- This foot presses burning tobacco down in pipe bowls 16 to 23 mm across. It sits on the tail of a slim pocket handle.
- Datum: the handle's end face, with the axis pointing away from it.
- A flat steel stub stands on the axis, 1.68 mm thick and 4.4 mm long. Its two edges are ground round to 3.03 mm across, beginning about 1 mm from the datum.
- Around the stub, the steel end face measures 6 x 3.68 mm and can take thrust. Wood flanks it and must be kept from the ember.
- Load: 50 N in, out or sideways, without shifting.
- At most 17 mm may be added to the handle's length, and 13 mm to its thickness.
- Glowing tobacco, ash, tar and cleaning spirit touch it daily.
- 20,000 a year.

Heat and tar rule out glue and plated finishes, so the foot is solid stainless 304, turned from bar and polished.

- The face is 11.4 mm across. It covers much of a 16 mm bowl and still leaves 2.3 mm all round. Its rim is rounded 0.3 mm so that it does not cut.
- A 3 mm reamed socket presses onto the 3.03 mm stub. I estimate about 200 N of grip, to be tested, against the 50 N asked.
- The socket is 5.3 mm deep, so the 4.4 mm stub never bottoms and the foot seats on the handle's steel end. A 0.3 mm chamfer leads the stub in.
- The neck is 6.2 mm across, which leaves a 1.6 mm wall round the socket to seat on the steel.
- At 7 mm long, 1.15 mm of metal remains beyond the drill's point.
- The flare is a single arc that a turning tool can follow.

The model, in CadQuery:

```python
"""Tamper."""

from math import radians, tan
import cadquery as cq

TAMPER_L = 7
FACE_D = 11.4
RIM = 0.7
RIM_R = 0.3
NECK_D = 6.2
NECK_L = 2.2
SOCKET_D = 3  # reamed
SOCKET_L = 5.3
SOCKET_CHAMFER = 0.3
DRILL_POINT = 140
SOCKET_TIP = SOCKET_L + SOCKET_D / 2 / tan(radians(DRILL_POINT / 2))

bore, rim = SOCKET_D / 2, FACE_D / 2
tamper = (
    cq.Workplane("XZ")
    .moveTo(0, SOCKET_TIP)
    .lineTo(bore, SOCKET_L)
    .lineTo(bore, SOCKET_CHAMFER)
    .lineTo(bore + SOCKET_CHAMFER, 0)
    .lineTo(NECK_D / 2, 0)
    .lineTo(NECK_D / 2, NECK_L)
    .tangentArcPoint((rim, TAMPER_L - RIM), relative=False)
    .lineTo(rim, TAMPER_L)
    .lineTo(0, TAMPER_L)
    .close()
    .revolve(360, (0, 0, 0), (0, 1, 0))
    .edges(cq.selectors.RadiusNthSelector(-1))
    .fillet(RIM_R)
)

result = tamper
```
